Each of a drone's six motors needs a seat that fixes it to the end of an arm, which makes 1,800 seats a year. The motor has four M2 holes on a 9 or 12 mm circle, at 45 degrees to the arm, and needs a free centre of at least 4.5 mm for its shaft end. With the motor axis as datum and x along the arm, the 4 mm thick arm has two tabs, 2 mm high, from 5.6 to 9.6 mm on either side, and swells back to the tabs' full height at 11.2 mm. Four 3.5 mm spacers with M2 threads, at (±11.3, ±6) mm, tie the seat to its opposite number across the arm. It carries 6 N of thrust, constant vibration and an occasional 20 N sideways knock, in damp and grit.

Two bolt circles have to fit one small seat. At 45 degrees the 9 and 12 mm holes overlap, so each pair is cut as one twin hole of 2.2 mm width, and one plate suits both motors. The centre hole is 4.8 mm.

The blank is 2 mm phenolic laminate, level with the tabs, and is routed to 27 x 16.4 mm. This grade is for fit and assembly; a flying seat needs carbon fibre epoxy. Slots of 4.1 x 4.15 mm take the tabs, with drilled corner reliefs. Both ends are notched to 11.1 mm, which clears the arm's swell by 0.1 mm.

Rounded ears leave 1.1 mm of material around each spacer hole, and the outline draws in between them to save mass. The weak spot is the strip between slot and notch, 1.35 mm at its narrowest.

CAD program (CadQuery, mm):

```python
"""Motor plate."""

import math

import cadquery as cq

PLATE_T = 2
ARM_T = 4
M2_CLEAR = 2.2
TAB_PLAY = 0.1  # along the arm
FLANK_PLAY = 0.15  # across the arm: any arm, a spare too, goes into any plate without filing
RELIEF_D = 1
SLOT_RELIEF_IN = (0.4, 0.1)  # a slot's reliefs go into its flanks, and spare the strip at its end
PLATE_CORNER_R = 0.6
POD_TAB = (5.6, 9.6)
POD_NOTCH_U = 11.1
POD_POST = (11.3, 6)
POD_EAR_R = 2.2
POD_HALF = (POD_POST[0] + POD_EAR_R, POD_POST[1] + POD_EAR_R)
POD_QUARTER = [(POD_NOTCH_U, 2.9, 1.2), (POD_HALF[0], 4.6, POD_EAR_R), (*POD_HALF, POD_EAR_R), (10.6, POD_HALF[1], POD_EAR_R), (7.8, 6.8, 5), (4.2, 7.8, 4)]
POD_WAIST = (0, 6.3, 6)
SHAFT_HOLE_D = 4.8
MOTOR_PCDS = (9, 12)  # 4 x M2 on both bolt circles of 14xx and 15xx motors
SIDES = (1, -1)


def mirrored(corners):
    return [(-x, *rest) for x, *rest in reversed(corners)]


def outline(corners):
    """A closed wire through (x, y, corner radius)."""
    points = [cq.Vector(x, y) for x, y, _ in corners]
    arcs = []
    for i, (_, _, r) in enumerate(corners):
        corner = points[i]
        back = (points[i - 1] - corner).normalized()
        ahead = (points[(i + 1) % len(points)] - corner).normalized()
        half_angle = back.getAngle(ahead) / 2
        setback = r / math.tan(half_angle)
        middle = corner + (back + ahead).normalized() * (r / math.sin(half_angle) - r)
        arcs.append((corner + back * setback, middle, corner + ahead * setback))
    wire = cq.Workplane("XY").moveTo(arcs[-1][2].x, arcs[-1][2].y)
    for start, middle, end in arcs:
        wire = wire.lineTo(start.x, start.y).threePointArc((middle.x, middle.y), (end.x, end.y))
    return wire.close()


def tab_slot(length):
    """The slot for a tab, with a drilled relief in each corner."""
    size = (length + TAB_PLAY, ARM_T + FLANK_PLAY)
    reliefs = (
        cq.Workplane("XY")
        .rarray(size[0] - 2 * SLOT_RELIEF_IN[0], size[1] - 2 * SLOT_RELIEF_IN[1], 2, 2)
        .circle(RELIEF_D / 2)
        .extrude(PLATE_T)
    )
    return cq.Workplane("XY").rect(*size).extrude(PLATE_T).union(reliefs)


POD_CORNERS = [(end * POD_POST[0], side * POD_POST[1]) for end in SIDES for side in SIDES]

half = [*POD_QUARTER, POD_WAIST, *mirrored(POD_QUARTER)]
slot = tab_slot(POD_TAB[1] - POD_TAB[0])

inner, outer = [cq.Workplane("XY").center(pcd / 2, 0).circle(M2_CLEAR / 2).extrude(PLATE_T) for pcd in MOTOR_PCDS]
twin_hole = inner.union(outer).edges("|Z and (>Y or <Y)").fillet(PLATE_CORNER_R)

plate = (
    outline(half + [(-x, -y, r) for x, y, r in half])
    .extrude(PLATE_T)
    .faces(">Z")
    .workplane(origin=(0, 0, 0))
    .hole(SHAFT_HOLE_D)
    .pushPoints(POD_CORNERS)
    .hole(M2_CLEAR)
)
for angle in (45, 135, 225, 315):
    plate = plate.cut(twin_hole.rotate((0, 0, 0), (0, 0, 1), angle))
for side in SIDES:
    plate = plate.cut(slot.translate((side * sum(POD_TAB) / 2, 0, 0)))

result = plate
```
